The front lift motors of a survey drone sit in metal mounts at the ends of its booms. This fairing covers the front of one mount; there are two per aircraft, so 80 a year.

Datum: where the motor's axis crosses the boom's axis. In mm:
- The mount is 62 in diameter about the boom's axis at the datum. An arc of radius 45 narrows it to 21.9 at 37 ahead. It is cut flat 12.5 below and 11 above the axis.
- The rear fairing meets this one in the plane across the datum. Its outline there is a superellipse, 78 wide and 27 high, exponent 2.6, with a 1.2 wall.
- Rotor blades sweep 17 above the axis; stay below 16.

Air at 100 km/h presses with about 1 N. It also meets rain, grass and a warm motor.

With only 1 N of air load, shape and weight matter more than strength. A 1.2 mm shell is enough, and PA12 powder printing gives its double curve without a mould. It is filled, sanded and painted.

The outline starts at 78 x 27 mm, level with the rear fairing, and closes to a small blunt tip 74 mm ahead of the motor's axis. Its top is 13.5 mm above the boom's axis, clear of the blades. The last 18 mm of the tip are solid and weigh about 6 g. That is more than they need: the hollow is still 36 x 19 mm where it stops. As weight matters here, it should run on 10 mm further before the part is made, which saves about 4 g.

Inside, the mount's turned shape is cut out with 0.2 mm to spare for glue. That shape is taller than the fairing, so it breaks through above and below, and the mount's flats stay exposed there. At the front of the upper flat the gap widens to about 0.5 mm, so that seam is filled with thickened epoxy to keep rain out of the hollow.

The open back lets powder out. It also lets the fairing slide on from the front, until its edge meets the rear fairing and is bonded.

CAD program (FreeCAD, mm):

```python
"""Nacelle nose."""

import math
import FreeCAD as App
import Part
from FreeCAD import Vector

GLUE = 0.1
BOND = 0.2
BOOM_BORE = 22
NACELLE_ROWS = [(0, 39, 13.5, 2.6), (15, 37.5, 13.5, 2.6), (30, 32.5, 13.3, 2.5), (45, 24, 13, 2.3), (60, 17, 12.8, 2.1), (75, 13.2, 12.6, 2), (87, 12.5, 12.5, 2)]
NACELLE_NOSE = [(-74, 1.5, 1.2, 2), (-72, 6, 4.2, 2), (-66, 12.5, 8, 2.1), (-56, 19, 10.6, 2.2), (-44, 26, 12.2, 2.4), (-30, 33, 13.1, 2.5), (-15, 37.5, 13.5, 2.6)]
NACELLE_L, NACELLE_WALL, CUP_D = NACELLE_ROWS[-1][0], 1.2, 55
BARREL_R = 31
BARREL_ARC = 45
SPIGOT_D = BOOM_BORE - 0.1


def sin(degrees):
    return math.sin(math.radians(degrees))


def cos(degrees):
    return math.cos(math.radians(degrees))


def curve(points, closed=False):
    spline = Part.BSplineCurve()
    spline.interpolate(Points=points, PeriodicFlag=closed, Parameters=list(range(len(points) + closed)))
    return spline.toShape()


def barrel(grow=0):
    """Half the outline of a motor mount as it is turned: X is the radius, Y runs along the boom."""
    r, belly = SPIGOT_D / 2 + grow, BARREL_R + grow
    neck = ((BARREL_ARC + grow) ** 2 - (BARREL_ARC - BARREL_R + SPIGOT_D / 2 + grow) ** 2) ** 0.5
    arc = Part.Arc(Vector(r, -neck, 0), Vector(belly, 0, 0), Vector(r, neck, 0)).toShape()
    ends = Part.makePolygon([Vector(r, neck, 0), Vector(0, neck, 0), Vector(0, -neck, 0), Vector(r, -neck, 0)])
    return Part.Face(Part.Wire([arc] + ends.Edges))


rows = NACELLE_NOSE + NACELLE_ROWS


def outline(y, half, high, n, inset):
    swell = [(abs(cos(a)) ** n + abs(sin(a)) ** n) ** (-1 / n) for a in range(0, 360, 15)]
    return Part.Wire([curve([Vector((half - inset) * s * sin(a), y, (inset - high) * s * cos(a)) for a, s in zip(range(0, 360, 15), swell)], closed=True)])


def loft(outlines):
    return Part.makeLoft(outlines, True, False, False, 8)


half = loft([outline(*row, 0) for row in rows])
half = half.common(Part.makeBox(2 * CUP_D, 2 * NACELLE_L - GLUE / 2, 2 * CUP_D, Vector(-CUP_D, -2 * NACELLE_L, -CUP_D)))
half = half.cut(loft([outline(*row, NACELLE_WALL) for row in rows if abs(row[0]) <= 60]))
half = half.cut(barrel(BOND).revolve(Vector(0, 0, 0), Vector(0, 1, 0), 360))

result = half
Part.show(result)
```
